To take off a climbing prosthesis, the wearer pushes a spring-returned shuttle that frees the pin of the liner. This part brings the shuttle out to the fingertip.

All distances run outward from the lock's centre along the push axis.

- **Shuttle:** female M3 thread, outer end at 10.5 mm, threaded right through its 4.6 mm length.
- **Metal plate:** 10.5 mm hole, ending at about 19 mm.
- **Socket wall:** 14 mm well, whose rigid rim slants from about 24.5 to 31 mm.
- **Rubber guard over the wall:** 14 mm hole in line with the well, the middle of its mouth at about 32 mm.
- **Travel:** 2.5 mm inward, under some 15 N.
- Rock lying flat on the rim mustn't push it.
- It goes in from outside, once the lock is in place.
- Sweat, rain and chalk reach it.
- 100 a year.

Sweat calls for stainless steel. Grade 303 cuts cleanly, and at 100 a year the part is simply turned from bar, then blackened.

The face sits 24 mm out. Pushed home, it lies 10.5 mm below the rubber's mouth, and an adult's index finger, some 16 to 20 mm wide, jams in a 14 mm hole before that. So the designers of the socket and the guard are asked to open the well and the rubber's hole to 20 mm; without both, many wearers can't work the button. The wider well's slanted rim dips to about 22.6 mm, which is 1.4 mm below the face, but a flat stone bridges the well from its low side to its high side and still clears the face by about 1 mm. The rubber's hole then runs some 2 mm into the guard's window beside it, so the guard's designer is also asked to round the corners left there. The head is 10 mm across and 2.5 mm thick, so it can enter the plate's hole as it is pushed in. The 14 mm well leaves 2 mm round it for grit to fall clear, the 20 mm one 5 mm.

An 11 mm long stem, 5 mm thick, ends in a flat shoulder that tightens against the shuttle. The M3 thread beyond it has a 1.3 mm relief, so the shoulder seats fully. A slot 1.5 mm wide and 1 mm deep across the face takes a screwdriver from outside. The face's edge is chamfered by 0.5 mm for the finger.

CAD program (CadQuery, mm):

```python
"""Release button. Its origin is the stem's shoulder, 10.5 mm out from the lock's centre; z points outward along the push axis."""

import cadquery as cq

SHUTTLE_OUT = 10.5
BUTTON_D, BUTTON_T, BUTTON_OUT, STEM_D, STEM_THREAD, STEM_THREAD_L = 10, 2.5, 24, 5, 3, 4.6  # sunk in a well of the socket's rigid wall: flat rock meets the rim, and a fingertip works it once well and guard hole are opened to 20 mm
DRIVER_SLOT_W = 1.5
DRIVER_SLOT_H = 1
STEM_RELIEF = 0.35
STEM_RELIEF_L = 1.3
BUTTON_EDGE = 0.5


def turned(*outline):
    """A round piece from its half section, given as radius and height."""
    return cq.Workplane("XZ").polyline(outline).close().revolve(360, (0, 0, 0), (0, 1, 0))


stem, head, thread, top = STEM_D / 2, BUTTON_D / 2, STEM_THREAD / 2, BUTTON_OUT - SHUTTLE_OUT
button = turned((0, top), (head - BUTTON_EDGE, top), (head, top - BUTTON_EDGE), (head, top - BUTTON_T), (stem, top - BUTTON_T), (stem, 0), (thread - STEM_RELIEF, 0),
                (thread - STEM_RELIEF, -STEM_RELIEF_L), (thread, -STEM_RELIEF_L), (thread, STEM_RELIEF - STEM_THREAD_L), (thread - STEM_RELIEF, -STEM_THREAD_L), (0, -STEM_THREAD_L))
driver_slot = cq.Workplane("XY", origin=(0, 0, top)).rect(2 * BUTTON_D, DRIVER_SLOT_W).extrude(-DRIVER_SLOT_H)

result = button.cut(driver_slot)
```
